A fixed boss, 3.6 mm across, stands in the middle of this wheel's place in a servo, and the wheel must turn round it. Take the boss's top as height 0. The wheel is driven at 32:9 by a steel 9-tooth pinion, module 0.2, shift +0.25, 25 degrees, 4.07 mm away, whose teeth run from −2.15 to −0.8. A disc below that pinion has its top at −2.15.

The wheel hands its torque, 19 mN m at stall, to a hardened 9-tooth pinion of the same module, shift and angle that runs on a post in the boss. That pinion's end, from 0 to 0.6, is ground to 2.0 mm over its teeth. On the driving axis a 2.85 mm pinion turns above −0.8, and a 6.64 mm wheel above +0.9. Speed is 2,600 rpm, greased. Toothed bar can be bought to order. The maker builds 10,000 servos a year, with one such wheel in each.

The teeth have to sit low, beside the boss, while the pinion that takes the torque starts at its top. That makes the wheel a bell: a 32-tooth rim 0.75 mm thick, a hollow hub 4.8 mm across and a roof 0.5 mm thick.

The hub's bore of 3.9 mm clears the boss by 0.15 mm all round, and the roof runs 0.1 mm above it. Outside, the hub passes the 2.85 mm pinion with 0.25 mm to spare. Its top ends 0.3 mm under the wheel above.

Phosphor bronze runs well against steel pinions. The bell is turned from toothed bar, then held by its outside and hollowed.

The roof is broached with nine tooth seats, which take the pinion's end with a tight fit. At stall 19 mN m puts about 20 N on the flanks, or about 40 MPa over nine seats 0.115 mm deep.

CAD program (build123d, mm):

```python
"""Second wheel. The bell-shaped wheel that covers the boss; z = 0 is the underside of its teeth, 1.9 mm below the boss's top."""

import math
from collections import namedtuple
from build123d import *

Teeth = namedtuple("Teeth", "module count shift tip thinning")
PRESSURE_ANGLE = 25  # gives the 9-tooth pinions thick roots without undercut
SMALL_PINION = Teeth(0.2, 9, 0.25, 2.28, 0.01)
SMALL_WHEEL = Teeth(0.2, 32, -0.4, 6.64, 0.02)
PRESS = 0.02
Stub = namedtuple("Stub", "bore d length")
SECOND_STUB = Stub(1.75, 2, 0.6)
SECOND_WHEEL_T = 0.75
BELL_D, BELL_H, BELL_EDGE, BELL_FOOT = 4.8, 2.5, 0.25, 0.3
BELL_BORE, BELL_ROOF = 3.9, 0.5
BOTTOM = (Align.CENTER, Align.CENTER, Align.MIN)


def polar(radius, angle):
    return radius * math.cos(angle), radius * math.sin(angle)


def toothed(teeth, tight=0):
    """The outline of involute teeth with round roots, one tooth on +x."""
    pressure, pitch_r, step = math.radians(PRESSURE_ANGLE), teeth.module * teeth.count / 2, 2 * math.pi / teeth.count
    base_r, root_r, tip_r = pitch_r * math.cos(pressure), pitch_r - teeth.module * (1.25 - teeth.shift), teeth.tip / 2
    thickness = teeth.module * (math.pi / 2 + 2 * teeth.shift * math.tan(pressure)) - teeth.thinning - tight

    def half_angle(radius):
        roll = math.acos(min(base_r / radius, 1))
        return thickness / (2 * pitch_r) + math.tan(pressure) - pressure - math.tan(roll) + roll

    round_from = root_r * (1 + step / 2 - half_angle(root_r))
    foot_r = max(base_r, round_from)
    flank = [(r, half_angle(r)) for r in (foot_r, (foot_r + tip_r) / 2, tip_r)]
    foot, land = flank[0][1], flank[2][1]
    edges = []
    for middle in (k * step for k in range(teeth.count)):
        for side in (-1, 1):
            edges.append(Edge.make_three_point_arc(*(polar(r, middle + side * a) for r, a in flank)))
            if round_from < foot_r:
                edges.append(Edge.make_line(polar(round_from, middle + side * foot), polar(foot_r, middle + side * foot)))
        edges.append(Edge.make_three_point_arc(*(polar(tip_r, middle + a) for a in (-land, 0, land))))
        edges.append(Edge.make_three_point_arc(polar(round_from, middle + foot), polar(root_r, middle + step / 2), polar(round_from, middle + step - foot)))
    with BuildSketch() as outline:
        make_face(edges)
    return outline.sketch


def toothed_hole(teeth, stub):
    """A wheel's bore, with a tight seat for each tooth of its pinion."""
    with BuildSketch() as hole:
        add(toothed(teeth, PRESS))
        Circle((stub.d - PRESS) / 2, mode=Mode.INTERSECT)
        Circle(stub.bore / 2)
    return hole.sketch


with BuildPart() as bell:
    extrude(toothed(SMALL_WHEEL), amount=SECOND_WHEEL_T)
    Cylinder(BELL_D / 2, BELL_H, align=BOTTOM)
    foot, crown = [e for e in bell.edges().filter_by(GeomType.CIRCLE).sort_by(Axis.Z) if math.isclose(e.radius, BELL_D / 2)]
    fillet(foot, BELL_FOOT)
    fillet(crown, BELL_EDGE)
    Cylinder(BELL_BORE / 2, BELL_H - BELL_ROOF, align=BOTTOM, mode=Mode.SUBTRACT)
    extrude(toothed_hole(SMALL_PINION, SECOND_STUB), amount=BELL_H, mode=Mode.SUBTRACT)

result = bell.part
```
